Under a benchtop spin coater, an 80 mm round hatch in the tray lets the vacuum joint out for service. In use it must be closed, or the fan's cooling air escapes there instead of through the tray's slots, which total about 1,600 mm².

Take the spindle axis as centre and the tray's underside as z = 0; the bench is 17 mm below. A liquid cup, 42 mm across, hangs through the hatch down to z -9. Its spanner flats start at z -2, and it must come off with the hatch still closed.

Tapped M5 holes are ready above the tray at (35, 35) and (-35, -35). Washers 12 mm across lie under the tray at (±34, ±50), and 9.5 mm screw heads on both axes at radius 52.

The part carries only its own weight. Drips of photoresist and isopropanol can reach it. Quantity: 300 a year.

With the cup in place, the open hatch would leave π x (40² - 21²) = 3,640 mm², more than twice the area of the air slots. A flat plate with a hole for the cup closes nearly all of it.

The hole is 44 mm, which leaves 1 mm round the cup and an opening of only 135 mm². The cup unscrews and drops through it while the plate stays on.

The outline is 86 mm square. It laps the hatch by 3 mm at the middle of each side and stops 1 mm short of the washers at y ±44. The corners have room for the two 5.5 mm screw holes, and their 8 mm radius is centred on them.

I cut it from 1.5 mm stainless 304, which stands the drips without a coating. At that thickness its lower face stays 0.5 mm above the cup's flats, so a spanner can reach them. It needs no bends.

The part in CadQuery (millimetres):

```python
"""Hatch cover. Shuts the hatch round the catch cup, so that the cooling air keeps its way.

Here z = 0 is the plate's lower face; its upper face, at z = 1.5, lies against the tray's underside.
"""

import cadquery as cq

CLEAR = {3: 3.4, 4: 4.5, 5: 5.5, 6: 6.6}  # ISO 273 medium
SHEET = 1.5
COVER_W = 86
COVER_R = 8
COVER_PLAY = 2
CUP_D = 42
COVER_SCREWS = [(k * (COVER_W / 2 - COVER_R),) * 2 for k in (-1, 1)]

cover = (
    cq.Workplane("XY")
    .rect(COVER_W, COVER_W)
    .extrude(SHEET)
    .edges("|Z")
    .fillet(COVER_R)
)
cup_hole = cq.Workplane("XY").circle((CUP_D + COVER_PLAY) / 2).extrude(SHEET)
screw_holes = cq.Workplane("XY").pushPoints(COVER_SCREWS).circle(CLEAR[5] / 2).extrude(SHEET)

result = cover.cut(cup_hole).cut(screw_holes)
```
